Wanted: the middle left leg for a solar insect that stands still on a shelf. It gives the figure its width and steadies it sideways.

I measure x outward from the body's midline, y toward the tail from the eyes, and z up from the floor, in millimetres. The leg starts in a 1.1 mm hole through a 1 mm circuit board, where it is soldered on the upper face. The hole's centre on that face is (10.5, 39.0, 16.2). The board slopes 9 degrees down toward the tail and ends 2 mm outboard of the hole.

The foot should rest on the floor roughly abreast of the hole, and no part may go beyond x = 55. Give the leg a high knee, as an insect has. If somebody presses on the back, this foot can take 1.5 N, and the leg must recover its shape. The feet are levelled by hand at the end. 200 a year.

I make the leg from 0.9 mm hard-drawn spring wire, tinned, with four bends of 1.8 mm radius. The foot ends at x = 49.5, which keeps 5 mm inside the limit. At that reach 1.5 N bends the root with 59 N mm, about 820 MPa, which hard-drawn wire springs back from and soft wire does not.

The wire goes in from above and shows 0.6 mm below the board. It starts to bend 0.2 mm above the upper face and turns outward by about 84 degrees, so it passes over the board's edge with more than 1 mm to spare. The first bend starts low enough for the solder at the root to be heaped round it.

From the hip the leg climbs to a knee about 31 mm above the floor, then the shin runs down and out. The last bend leaves about 5 mm of wire flat on the floor. That gives a line of contact, and a length to grip with pliers when levelling.

The part in CadQuery (millimetres):

```python
"""Middle leg left. The origin is the middle of the wire's end below the board, and outward is -x."""

from math import asin, atan2, hypot, tan
import cadquery as cq

EYE_HEIGHT = 29
PITCH = 9  # nose up
BOARD_T = 1
BOARD_TOP = -6.5
BOARD_UNDER = BOARD_TOP - BOARD_T
LEAD_OUT = 0.6
WIRE_D, WIRE_BEND_R = 0.9, 1.8
LEG_X = 10.5
LEG_STRAIGHT = 0.2  # from the board to the first bend
LEG = dict(y=40.5, hip=(22, 41, -3.5), knee=(28.5, 38.5, 10), ankle=(43.5, 38), toe=(49.5, 38.5))
BODY = cq.Location((0, 0, EYE_HEIGHT), (1, 0, 0), -PITCH)


def world(*point):
    """A point of the body's frame, in the product's."""
    return cq.Vector(*(BODY * cq.Location(cq.Vector(*point))).toTuple()[0])


def leg_path(leg, side):
    """The corners of a leg in the product's frame."""
    start, sole = BOARD_UNDER - LEAD_OUT, WIRE_D / 2
    x, y, z = leg["hip"]
    run, rise = hypot(x - LEG_X, y - leg["y"]) - WIRE_BEND_R, z - BOARD_TOP - LEG_STRAIGHT
    angle = atan2(run, rise) + asin(WIRE_BEND_R / hypot(run, rise))
    bend = BOARD_TOP + LEG_STRAIGHT + WIRE_BEND_R * tan(angle / 2)
    corners = [world(LEG_X, leg["y"], start), world(LEG_X, leg["y"], bend), world(*leg["hip"]), world(*leg["knee"]),
               cq.Vector(*leg["ankle"], sole), cq.Vector(*leg["toe"], sole)]
    return [cq.Vector(side * c.x, c.y, c.z) for c in corners]


def leg_corners(leg, side):
    """The same, from the leg's own root."""
    path = leg_path(leg, side)
    return [c - path[0] for c in path]


corners = leg_corners(LEG, -1)

edges = []
start = corners[0]
for before, corner, after in zip(corners, corners[1:], corners[2:]):
    come, go = (corner - before).normalized(), (after - corner).normalized()
    setback = WIRE_BEND_R * tan(come.getAngle(go) / 2)
    bend_start, bend_end = corner - come * setback, corner + go * setback
    edges.append(cq.Edge.makeLine(start, bend_start))
    edges.append(cq.Edge.makeTangentArc(bend_start, come, bend_end))
    start = bend_end
edges.append(cq.Edge.makeLine(start, corners[-1]))
path = cq.Wire.assembleEdges(edges)

result = (
    cq.Workplane(cq.Plane(origin=corners[0], normal=corners[1] - corners[0]))
    .circle(WIRE_D / 2)
    .sweep(path, transition="transformed")
)
```
